The hollow plastic body of a mechanical horse is made of front and rear panels that butt together under the saddle. On each flank, two identical pieces side by side must back that joint, one under each panel, and pass the rider's weight down; that makes 160 a year. The shell's inside surface is given: it runs from about 1,490 mm above the floor at the back to a half width of about 320 mm lower down. The support is a steel shelf at 1,380 mm, which ends 130 mm from the centre plane. A spine tube fills the first 30 mm from that plane. Mounting by one stirrup may put 2.25 kN on the outer end of the shelf.

Glue has to hold the shell on a long curved edge, and the load is mostly pressure. Plywood, 12 mm thick, suits both: it bonds well, is light, and a laser cuts the curve without a tool.

Above the shelf the rib is solid from its foot to the shell. Below, it narrows to a band about 40 mm deep that follows the flank down to 800 mm, tapering to about 20 mm over the last 100 mm, keeping the joint in line while leaving the inside open for pipes and leads.

The body's section changes slightly over the 24 mm of the pair. I trim the outline to the smaller section at every point, so one shape fits both places and the glue fills the rest. The foot starts 36 mm out, 6 mm clear of the spine. If only its outer 30 mm bears, the pair sees 2,250 / (24 x 30) = 3.1 MPa.

The part in CadQuery (millimetres):

```python
"""Seat rib. Two of them, glued face to face, back the seam between the rear and front panels.

The rib is drawn lying flat: x runs outward from the centre plane, y up from the floor, and z through its thickness.
"""

import math
import cadquery as cq

SIDES = (1, -1)
SPINE = 60
SPINE_Z = 1410
RIB_X, RIB_THICK, RIB_DEEP, RIB_FOOT = (-950, -700, -520, -380), 12, 40, 800
WING, WING_Z = (70, 260, 10), SPINE_Z - SPINE / 2
HORSE_RIBS = [
    (-1453, 1094, -1453, 1086, 3, 3, 60, 60),
    (-1448, 1212, -1443, 975, 100, 120, 58, 55),
    (-1424, 1322, -1408, 875, 170, 215, 56, 50),
    (-1362, 1400, -1342, 765, 222, 288, 54, 48),
    (-1250, 1452, -1232, 665, 272, 332, 52, 45),
    (-1100, 1495, -1090, 600, 308, 344, 48, 42),
    (-930, 1516, -930, 570, 318, 342, 46, 39),
    (-760, 1507, -760, 555, 308, 338, 48, 38),
    (-600, 1496, -580, 550, 308, 340, 52, 37),
    (-450, 1500, -390, 550, 298, 342, 56, 36),
    (-320, 1521, -190, 560, 262, 338, 62, 32),
    (-225, 1548, 10, 610, 205, 325, 62, 28),
    (-160, 1574, 195, 740, 150, 305, 58, 26),
    (-115, 1603, 285, 950, 118, 245, 54, 24),
    (-75, 1638, 294, 1135, 102, 172, 52, 22),
    (-35, 1675, 310, 1275, 94, 130, 52, 30),
    (10, 1720, 335, 1385, 90, 104, 52, 38),
    (70, 1785, 365, 1485, 88, 92, 50, 42),
    (150, 1860, 404, 1572, 88, 86, 46, 44),
    (260, 1927, 452, 1652, 90, 82, 40, 44),
    (385, 1968, 506, 1722, 88, 80, 38, 44),
    (490, 1970, 558, 1780, 74, 76, 46, 44),
    (552, 1924, 600, 1825, 48, 50, 56, 56),
]
HORSE_SWELLS = [
    (70, 1030, 150, 190, 10, 2, 2),  # point of the shoulder
    (-60, 1300, 150, 200, 12, 2, 2),  # shoulder blade
    (-940, 1340, 120, 110, 12, 2, 2),  # hip
    (-790, 1150, 110, 260, -9, 2, 2),  # flank
    (-1190, 1060, 170, 220, 7, 2, 2),  # thigh
    (250, 1620, 110, 150, 7, 2, 2),  # neck
]
DRAFT = 3
REAR_PANEL = (0, 9, 36, 28, 0, 5)


def ramp(value, start, end):
    """0 at start, easing to 1 at end."""
    t = min(max((value - start) / (end - start), 0), 1)
    return t * t * (3 - 2 * t)


def smooth(rows):
    """A curve of even curvature through the rows, as a function of the row's number."""
    net = [list(row) for row in rows]
    for _ in range(24):
        for i in range(1, len(rows) - 1):
            net[i] = [(6 * r - a - b) / 4 for r, a, b in zip(rows[i], net[i - 1], net[i + 1])]
    net = [[2 * a - b for a, b in zip(*net[:2])], *net, [2 * b - a for a, b in zip(*net[-2:])]]

    def at(u):
        i = max(min(int(u), len(rows) - 2), 0)
        t = u - i
        shares = ((1 - t) ** 3, 3 * t**3 - 6 * t * t + 4, -3 * t**3 + 3 * t * t + 3 * t + 1, t**3)
        return [sum(s * v for s, v in zip(shares, column)) / 6 for column in zip(*net[i:i + 4])]

    return at


def steps(start, end, count):
    return [start + (end - start) * i / count for i in range(count + 1)]


def root(f, a, b):
    """Where f changes its sign between a and b."""
    rising = f(a) < 0
    for _ in range(22):
        a, b = ((a + b) / 2, b) if (f((a + b) / 2) < 0) == rising else (a, (a + b) / 2)
    return (a + b) / 2


class Skin:
    """The left half of a sculpted form: u counts its ribs, and v runs along a rib from 0 to 1."""

    def __init__(self, ribs, swells):
        self.rib, self.swells = smooth(ribs), swells

    def bare(self, u, v):
        ax, az, bx, bz, wide_a, wide_b, round_a, round_b = self.rib(u)
        t = (1 - math.cos(math.pi * v)) / 2
        x, z = ax + (bx - ax) * t, az + (bz - az) * t
        wide = wide_a + (wide_b - wide_a) * ramp(t, 0, 1)
        for cx, cz, rx, rz, high, square, steep in self.swells:
            wide += high * math.exp(-((abs((x - cx) / rx) ** square + abs((z - cz) / rz) ** square) ** (steep / square)))
        edge = lambda q: math.sqrt(1 - math.exp(-2 * q - q * q - q**3))
        y = math.copysign(wide * edge(100 * t / round_a) * edge(100 * (1 - t) / round_b), v * (1 - v))
        lean = math.tan(math.radians(DRAFT)) * y * (1 - 2 * t) / math.hypot(bx - ax, bz - az)
        return x + (bx - ax) * lean, y, z + (bz - az) * lean

    def normal(self, u, v):
        along = [a - b for a, b in zip(self.bare(u + 0.01, v), self.bare(u - 0.01, v))]
        across = [a - b for a, b in zip(self.bare(u, v + 0.002), self.bare(u, v - 0.002))]
        return cq.Vector(*along).cross(cq.Vector(*across)).normalized()

    def point(self, u, v, lift=0):
        """The point that stands lift above the skin."""
        return cq.Vector(*self.bare(u, v)) + self.normal(u, v) * lift

    def cut_across(self, gap, vs, u0, u1, lift=0):
        """One point for each of vs, where gap(point) is 0."""
        return [self.point(root(lambda u: gap(self.point(u, v, lift)), u0, u1), v, lift) for v in vs]


HORSE = Skin(HORSE_RIBS, HORSE_SWELLS)

x = RIB_X[2]
plies = 2

inside, vs = -REAR_PANEL[5], steps(0.03, 0.72, 30)
rims = [[(p.y, p.z) for p in HORSE.cut_across(lambda p: p.x - x - s * plies * RIB_THICK / 2, vs, 4, 12, inside)] for s in SIDES]
inner = [(p.y, p.z) for p in HORSE.cut_across(lambda p: p.x - x, vs[::3], 4, 12, inside - RIB_DEEP) if p.z < WING_Z - 30]
beside = SPINE / 2 + 6

frame = (
    cq.Workplane("XY")
    .polyline([
        (beside, WING_Z),
        (WING[1] / 2 + 3, WING_Z),
        *[(y, z) for y, z in inner if z > RIB_FOOT + 40],
        (inner[-1][0] + RIB_DEEP, RIB_FOOT),
        (400, RIB_FOOT),
        (400, 1600),
        (beside, 1600),
    ])
    .close()
    .extrude(RIB_THICK)
)
for rim in rims:
    frame = frame.intersect(
        cq.Workplane("XY")
        .moveTo(*rim[0])
        .spline(rim[1:], includeCurrent=True)
        .lineTo(0, rim[-1][1])
        .lineTo(0, rim[0][1])
        .close()
        .extrude(RIB_THICK)
    )

result = frame
```
